This is the hidden, load-bearing half of a robot's door leaf. It joins a thin plastic face to the linkage that moves the door.

Position from the cabin's middle, y rearward, z from the leaf's mid-height:

- The leaf's outer surface is at y = −238 in the middle, R800, then R90 round the corner. The face is 3 mm thick, spans x = 1 to 197 and is 314 mm high.
- The face has six screw bosses at x = 22 and 120, z = −112, 0 and 112. They end at y = −226.6 and −217.7.
- Upright 6 mm pins at (149, −199) and (35, −195), at top and bottom. The linkage's bearing faces lie at z = ±147; the pins' clips at ±142.7.
- A rubber lip round the compartment closes against a smooth surface 14 mm behind the leaf's outside.
- Someone may press down with 100 N anywhere on the leaf.
- Left and right leaves alike; 6,000 a year.

Stiffness at low mass points to a ribbed moulding, and the pins need a strong eye, so I choose PA6 with 30 % glass.

The piece is a shallow tray, 174 × 308 mm. Its 2.2 mm back wall follows the leaf's curve, with its rear 14 mm inside the outline, where the lip closes on it. A rim runs forward to within 0.2 mm of the face and stiffens the wall. Six pads, 9 mm across and 3.6 thick, meet the bosses.

Four ears reach back to the pins. They are 4 mm thick, which leaves 0.3 mm of play between linkage and clip. The worst is at x = 35, 28 mm behind the wall. With 100 N at the leaf's inner edge it takes up to 130 N; its root, 25 × 4.4 mm, then sees about 45 N/mm², well within the material. The 2.2 mm wall that carries the ear is too weak alone: the same 3640 N·mm, over 25 mm of wall, gives 90 N/mm² if it splits evenly up and down and 180 if it all goes one way, and damp PA6 with 30 % glass breaks at about 115. So two upright ribs stand in the tray's hollow side at x = 30 and 40, from rim to rim. They are 1.5 mm thick at the wall, taper for the mould, and are 8 high, which leaves 0.8 mm to the face. With them wall and ribs see at most about 51 N/mm², even if it all goes one way.

The ears lie along the mould's opening, so it needs no slides. Their 6.1 mm holes run across it and are drilled together in a jig. The tray is the same upside down, so it serves both hands.

CAD program (CadQuery, mm):

```python
"""Door carrier."""

import math
import cadquery as cq

CABIN = (224, 238, 1000, 800, 90)
WALL = 3
PITCH = 316  # from one door seam to the next
BOSS_D = 9
LEAF_PIN = (149, -199)
LINK_PIN = (35, -195)
LINK_BUSH = (6, 8, 4, 12)  # bore, outside, length, flange
ARM_Z = 148
EAR_T = 4
EAR_R = 7
PIN_PLAY = 0.3
EAR_Z = ARM_Z - 1 - PIN_PLAY - EAR_T
CARRIER_IN, CARRIER_T, CARRIER_X, CARRIER_H = 14, 2.2, (4, 178), 308
SKIN_SCREWS = [(x, z) for x in (22, 120) for z in (-112, 0, 112)]
SIDES = (1, -1)


def slope(degrees):
    return math.tan(math.radians(degrees))


def corner(plan):
    """Centre of a plan's rear right corner radius."""
    a, b, side, end, r = plan
    start, span = cq.Vector(a - side, 0), cq.Vector(side - a, b - end)
    run = ((side - r) ** 2 - (end - r) ** 2 + span.Length ** 2) / (2 * span.Length)
    rise = math.sqrt((side - r) ** 2 - run ** 2)
    return start + span.normalized() * run + cq.Vector(-span.y, span.x).normalized() * rise


def half_length(plan, x, inset=0):
    """How far a plan reaches to the front or rear at x."""
    _, b, _, end, r = plan
    c = corner(plan)
    if abs(x) <= c.x * (end - inset) / (end - r):
        return b - end + math.sqrt((end - inset) ** 2 - x * x)
    return c.y + math.sqrt((r - inset) ** 2 - (abs(x) - c.x) ** 2)


def column(inset, height):
    """The cabin's upright body, its plan drawn as eight tangent arcs."""
    a, b, side, end, r = plan = tuple(size - inset for size in CABIN)
    c = corner(plan)
    to_p = (c - cq.Vector(a - side, 0)).normalized()
    to_q = (c - cq.Vector(0, b - end)).normalized()
    p, q = c + to_p * r, c + to_q * r
    m = c + (to_p + to_q).normalized() * r
    return (
        cq.Workplane("XY")
        .workplane(offset=-height / 2)
        .moveTo(p.x, -p.y)
        .threePointArc((a, 0), (p.x, p.y))
        .threePointArc((m.x, m.y), (q.x, q.y))
        .threePointArc((0, b), (-q.x, q.y))
        .threePointArc((-m.x, m.y), (-p.x, p.y))
        .threePointArc((-a, 0), (-p.x, -p.y))
        .threePointArc((-m.x, -m.y), (-q.x, -q.y))
        .threePointArc((0, -b), (q.x, -q.y))
        .threePointArc((m.x, -m.y), (p.x, -p.y))
        .close()
        .extrude(height)
    )


def pad_y(x):
    """Where a door skin's boss meets the pad of the carrier."""
    return -half_length(CABIN, x, CARRIER_IN - CARRIER_T) - 0.7


def rounded(grow):
    width = CARRIER_X[1] - CARRIER_X[0]
    return cq.Sketch().rect(width + 2 * grow, CARRIER_H + 2 * grow).vertices().fillet(6 + grow)


def carrier_rim(inset):
    """The drafted outline of the door carrier, run out to both sides of it."""
    return (
        cq.Workplane("XZ", origin=(sum(CARRIER_X) / 2, -160, 0))
        .placeSketch(rounded(-0.7 - inset), rounded(0.7 - inset).moved(cq.Location(cq.Vector(0, 0, 80))))
        .loft(ruled=True)
    )


EARS = [(pin, e) for pin in (LEAF_PIN, LINK_PIN) for e in SIDES]
EAR_HOLE, PAD_T = LINK_BUSH[0] + 0.1, CARRIER_T + 1.4
RIB_X, RIB_T, RIB_H = (30, 40), 1.5, 8  # upright ribs that back the wall behind the long ears


def ear(x, y):
    """A drafted ear from the carrier's wall out to a pin."""
    body = cq.Workplane("XY").moveTo(x + EAR_R, y).threePointArc((x, y + EAR_R), (x - EAR_R, y))
    for root in (x - 2 * EAR_R, x, x + 2 * EAR_R):
        body = body.lineTo(root, -half_length(CABIN, root, 2 * WALL))
    body = body.close().moveTo(x, y).circle(EAR_HOLE / 2).extrude(EAR_T, both=True)
    near, far = -60, 20
    thick, thin = (EAR_T / 2 - run * slope(0.55) for run in (near, far))
    draft = (
        cq.Workplane("YZ", origin=(x, y - EAR_R, 0))
        .polyline([(near, -thick), (far, -thin), (far, thin), (near, thick)])
        .close()
        .extrude(4 * EAR_R, both=True)
    )
    return body.intersect(draft)


def make_door_carrier():
    room = carrier_rim(CARRIER_T).cut(column(CARRIER_IN - CARRIER_T, PITCH))
    for x in RIB_X:  # each rib is left standing in the hollow, drafted toward the face, with its foot 1 mm inside the wall
        y, foot, tip = -half_length(CABIN, x, CARRIER_IN - CARRIER_T), RIB_T / 2, RIB_T / 2 - (RIB_H + 1) * slope(0.55)
        rib = (
            cq.Workplane("XY")
            .polyline([(x - foot, y + 1), (x + foot, y + 1), (x + tip, y - RIB_H), (x - tip, y - RIB_H)])
            .close()
            .extrude(CARRIER_H / 2, both=True)
        )
        room = room.cut(rib)

    carrier = column(WALL + 0.2, PITCH).cut(column(CARRIER_IN, PITCH)).intersect(carrier_rim(0))
    for (x, y), e in EARS:
        carrier = carrier.union(ear(x, y).translate((0, 0, e * (EAR_Z + EAR_T / 2))))
    carrier = carrier.cut(room)
    for x, z in SKIN_SCREWS:
        pad = cq.Workplane("XZ", origin=(x, pad_y(x), z))
        carrier = carrier.union(pad.circle(BOSS_D / 2).extrude(-PAD_T))
        screw = cq.Workplane("XZ", origin=(x, pad_y(x), z)).circle(3.2 / 2).extrude(2 * PAD_T, both=True)
        carrier = carrier.cut(screw)
    return carrier


result = make_door_carrier()
```
